Inside a marking head, a steel core of 12 mm diameter is thrown down by a magnet and flung back up by a spring. Something soft must catch it at the top.
- It lies against the flat roof of a blind bore, 13.5 mm wide. A 2.5 mm air hole leaves through the roof's centre and must stay open.
- At rest the core's flat top should stand 1.5 to 2.5 mm under the roof, pressed up with 2.3 N.
- Core and stylus weigh 44 g. They return with up to 45 mJ after a full stroke, and with about 8 mJ at 65 strokes a second.
- It must stay in place when the core is taken out.
- Warm air with a film of thin oil.
- 1,000 a year.

Oil rules out natural rubber, so the ring is NBR. It is flat, so a steel-rule die cuts it from sheet, with no mould to pay for.

It is 2 mm thick, which puts the core in the middle of its allowed rest height. The outside matches the core's 12 mm, so the end face lands on rubber everywhere but at the hole, and 0.75 mm remains all round for it to bulge under a blow. The ring has 106 mm² of face; 2.3 N presses it with only 0.02 MPa, so it hardly creeps.

A 3 mm hole in the middle is a little wider than the air hole above, so air escapes as the core comes up. Glue on the upper face keeps the ring in place when the core comes out. The bore alone would let the ring lie 0.75 mm off centre and cover up to 0.5 mm of the air hole, where only 0.25 mm is free. So it is pressed on with a stepped pin, 2.9 mm in the ring and 2.4 mm in the air hole, which also keeps the glue out of that hole and is then drawn out. Its life under repeated blows is to be tested.

The part in build123d (millimetres):

```python
"""Core buffer."""

from build123d import *

core_d = 12
core_buffer_t = 2
core_vent = 3


def flat(corners, plane=Plane.XY):
    """A face from corners (x, y) or (x, y, radius)."""
    with BuildSketch() as sketch:
        Polygon(*[c[:2] for c in corners], align=None)
        for x, y, r in (c for c in corners if len(c) > 2):
            fillet(sketch.vertices().sort_by_distance((x, y, 0))[0], r)
    face = sketch.face()
    return plane * (face if face.normal_at().Z > 0 else -face)


def turned(profile):
    """A round piece from its half section (radius, z)."""
    with BuildPart() as piece:
        revolve(flat(profile, Plane.XZ), Axis.Z)
    return piece.part


def ring(d, bore, length, edge=0.0):
    r, b = d / 2, bore / 2
    if not edge:
        return turned([(b, 0), (r, 0), (r, length), (b, length)])
    return turned([(b, 0), (r - edge, 0), (r, edge), (r, length - edge), (r - edge, length), (b, length)])


result = ring(core_d, core_vent, core_buffer_t)
```
